In an electric cylinder, a pair of thrust bearings sits in a block behind the barrel. This piece keeps them in, and is also the rear stop for the ball nut. Measure from the block's front face, toward the barrel.

- The front bearing's outer ring, 62 mm across, stands 3 mm proud and carries a 0.5 mm shim. Its inner ring turns and must stay clear.
- The block offers solid metal for threads outside 62 mm diameter.
- The barrel's 82 mm H7 bore slides over the piece and must be centred by it.
- A 32 mm screw turns through the middle.
- A rubber ring 35 x 43 x 6 cushions the nut's 80 mm flange, which touches it at 18 mm. Metal must stop the flange after 1.5 mm more.
- Screw heads 4.4 mm high stand on that flange from 25.5 mm radius outward.
- The bearings pull with 30 kN, and the nut may land with 30 kN.
- 900 a year.

Two centrings and two load paths meet in one round piece, so I turn it from 6061-T6 bar and then drill it.

At the back, a 62 mm recess, 3.5 mm deep, fits over the bearing and bears on the shim. Inside 54 mm it is relieved by another 1.5 mm, clear of the inner ring. The 81.95 mm rim centres the barrel.

Ten M5 screws on a 70 mm circle hold the pull at 3 kN each. Their heads are sunk in the 11 mm rim.

The rubber sits at 12 mm in a shallow seat, with 1 mm of room around it to bulge. A stop ring, 45 to 50 mm across, rises to 16.5 mm. It ends at 25 mm radius, because the nut's screw heads begin at 25.5. It carries 30,000 / 373 mm² = 80 MPa. When the nut lands, its screw heads are still 1.1 mm off the rim. The 35 mm bore clears the screw by 1.5 mm all round.

CAD program (CadQuery, mm):

```python
"""Gland."""

import cadquery as cq

EDGE = 0.5
PILOT_PLAY = 0.05
bore = 82
bearing, bearing_z, shoulder = 62, 3, 54  # 7305 B, which outlasts the ball screw
gland, gland_bore, gland_circle, gland_screws, stop = 11, 35, 70, 10, 50
rear_bumper = 43
REAR_SEAT, STOP_Z, BULGE = 12, 16.5, 1  # a quarter into the rubber the nut's flange lands on the gland's stop ring, before its screws touch
GLAND_SCREW = 5
clear, sink = 5.5, 10
SHIM_T = 0.5  # picked in steps of 0.1 until the seated gland nips the outer rings


def sunk(d):
    """Depth of a counterbore."""
    return d + (1 if d > 8 else 0.5)


rim, shim_z, room = bore - PILOT_PLAY, bearing_z + SHIM_T, rear_bumper + 2 * BULGE
# a recess centres it on the front bearing
pilot = [(bearing, shim_z), (bearing, EDGE), (bearing + 2 * EDGE, 0)]
corners = [
    (shoulder, shim_z), *pilot, (rim, 0), (rim, gland - EDGE), (rim - 2 * EDGE, gland),
    (stop, gland), (stop, STOP_Z), (room, STOP_Z), (room, REAR_SEAT + BULGE),
    (rear_bumper, REAR_SEAT + BULGE), (rear_bumper, REAR_SEAT), (gland_bore, REAR_SEAT),
    (gland_bore, shim_z + 1.5), (shoulder, shim_z + 1.5)]

result = (
    cq.Workplane("XZ")
    .polyline([(d / 2, z) for d, z in corners]).close()
    .revolve(360, (0, 0), (0, 1))
    .copyWorkplane(cq.Workplane("XY", origin=(0, 0, gland)))
    .polarArray(gland_circle / 2, 180 / gland_screws, 360, gland_screws)
    .cboreHole(clear, sink, sunk(GLAND_SCREW), gland)
)
```
